- This pinion sits on a 400 W servo motor and drives the roll axis of a welding robot's forearm.
- Datum: the motor's mounting face, on the shaft axis.
- Motor shaft: 14 mm diameter, 30 mm long, with a 5 x 5 x 16 key that starts 11 mm from the face.
- Driven gear: 77 teeth, module 1, 20°, axis 62 mm away, teeth from 26 to 36 mm off the face.
- Motor and pinion go in together through a 50 mm bore, 39 mm deep.
- The motor's spigot and shaft seal take up the first 3 mm.
- Torque 1.27 N m rated, 3.8 N m peak, reversing; bursts to 5,900 rpm.
- Greased, closed room. Yearly need: 4,000.

The centre distance gives 47 teeth and a tip diameter of 49 mm, which still passes the 50 mm bore. Pinion and motor can therefore be built on the bench and fitted as one.

The teeth start 26 mm from the motor, so an 18 mm hub of 26 mm diameter reaches back over the shaft and key. At peak the key carries 3.8 N m / 7 mm = 540 N on about 2 x 11 mm, or 25 MPa. An M4 set screw at right angles to the key stops the pinion from creeping along the shaft. The hub keeps 3.7 mm of metal over the keyway.

It is turned from 42CrMo4 bar that comes tempered. The keyway is broached and the bore ground, and the teeth are hobbed last on that bore. No later heat treatment can then throw them out of true.

CAD program (FreeCAD, mm):

```python
"""J4 pinion."""

import math
import FreeCAD as App
import Part
from FreeCAD import Vector

PLAY = 0.04  # comes off every pilot
ROLL_MOTOR_SHAFT, ROLL_MOTOR_KEY = 14, 5
ROLL_REAR = 110
ROLL_TEETH = (47, 77)
ROLL_GEAR_X = 136
ROLL_GEAR_W = 10
MODULE, BACKLASH = 1, 0.06
LEFT = Vector(0, 1, 0)
UP = Vector(0, 0, 1)


def gear_outline(teeth, height):
    """Involute teeth of 20 degrees, the first of them on x."""
    pitch = MODULE * teeth / 2
    base, root, tip = pitch * math.cos(math.radians(20)), pitch - 1.25 * MODULE, pitch + MODULE

    def involute(r):
        pressure = math.acos(min(base / r, 1))
        return math.tan(pressure) - pressure

    def flank(k, side, r):
        angle = math.tau * k / teeth + side * ((math.pi * MODULE / 2 - BACKLASH) / (2 * pitch) + involute(pitch) - involute(r))
        return Vector(r * math.cos(angle), r * math.sin(angle), height)

    edges = []
    for k in range(teeth):
        edges += [
            Part.Arc(*(flank(k, -1, r) for r in (root, pitch, tip))).toShape(),
            Part.LineSegment(flank(k, -1, tip), flank(k, 1, tip)).toShape(),
            Part.Arc(*(flank(k, 1, r) for r in (tip, pitch, root))).toShape(),
            Part.LineSegment(flank(k, 1, root), flank(k + 1, -1, root)).toShape(),
        ]
    return Part.Face(Part.Wire(edges))


GEAR_END = ROLL_GEAR_X + ROLL_GEAR_W
HUB_D, HUB_START = 26, 8
PINION_SET_SCREW = Vector(0, 13, 17)

teeth = ROLL_TEETH[0]
gear_start = ROLL_GEAR_X - ROLL_REAR
length = GEAR_END - ROLL_REAR - HUB_START

gear = gear_outline(teeth, gear_start).extrude(UP * ROLL_GEAR_W)
hub = Part.makeCylinder(HUB_D / 2, gear_start - HUB_START, Vector(0, 0, HUB_START))
piece = gear.fuse(hub).removeSplitter()

bore = Part.makeCylinder(ROLL_MOTOR_SHAFT / 2, length + 2, Vector(0, 0, HUB_START - 1))
piece = piece.cut(bore)

keyway_top = ROLL_MOTOR_SHAFT / 2 + ROLL_MOTOR_KEY / 2 - 0.2  # DIN 6885
keyway_width = ROLL_MOTOR_KEY + PLAY
keyway = Part.makeBox(keyway_top, keyway_width, length + 2, Vector(0, -keyway_width / 2, HUB_START - 1))
piece = piece.cut(keyway)

# M4 set screw, through the hub's wall into the bore
set_screw = Part.makeCylinder(4 / 2, 8 + 1, PINION_SET_SCREW - LEFT * 8, LEFT)
piece = piece.cut(set_screw)

result = piece.removeSplitter()
Part.show(result)
```
